- Short fore-and-aft rail in a welded rack at a deep-sea vehicle's stern. It joins an inner post to an outer one.
- The posts are 44.45 mm square 6061 tube with a 3.2 mm wall. Their facing sides are 271.1 mm apart.
- Four rails together carry the outer frame, about 9 kg in air. At launch it may weigh three times that.
- Both ends are closed by the posts.
- Sea water at up to 610 bar; the rack is drained on deck.
- Four a year.

Strength decides nothing here. The outer frame pulls with about 70 N on each rail in a snatch, which is under 3 MPa. So the rail takes the posts' own section, 44.45 mm square with a 3.2 mm wall. The faces meet flush, and the shop buys one size of tube. It is sawn square to 271.1 mm and welded between the posts.

Pressure is the real danger. Welded shut, each flat wall would bear 61 MPa over a 38 mm span, which bends it to 61 × 38² / (2 × 3.2²) = 4,300 MPa. It would be crushed long before full depth. One 7 mm hole through the top and bottom walls at mid-length lets the sea in and the air out on the way down, and drains the rail on deck. Through the side walls it would lie at mid-height and keep water 15.5 mm deep in the rail, about 0.16 l. The tube is square and fits either way, so the welder must set it with the hole upright.

The model, in CadQuery:

```python
"""Rack side rail."""

import cadquery as cq

RACK_W = 44.45
RACK = (RACK_W, RACK_W, 3.2)
STERN_X = 1300
SMALL_DRAIN = 7
RACK_X = 1660

width, height, wall = RACK
x0 = STERN_X + RACK_W
x1 = RACK_X - RACK_W
drains = ((STERN_X + RACK_X) / 2,)
drain = SMALL_DRAIN

tube = (
    cq.Workplane("YZ", origin=(x0, 0, 0))
    .rect(width, height)
    .rect(width - 2 * wall, height - 2 * wall)
    .extrude(x1 - x0)
)

# top and bottom, so that no water stays in on deck
result = (
    tube.copyWorkplane(cq.Workplane("XY", origin=(0, 0, height / 2)))
    .pushPoints([(x, 0) for x in drains])
    .hole(drain)
)
```
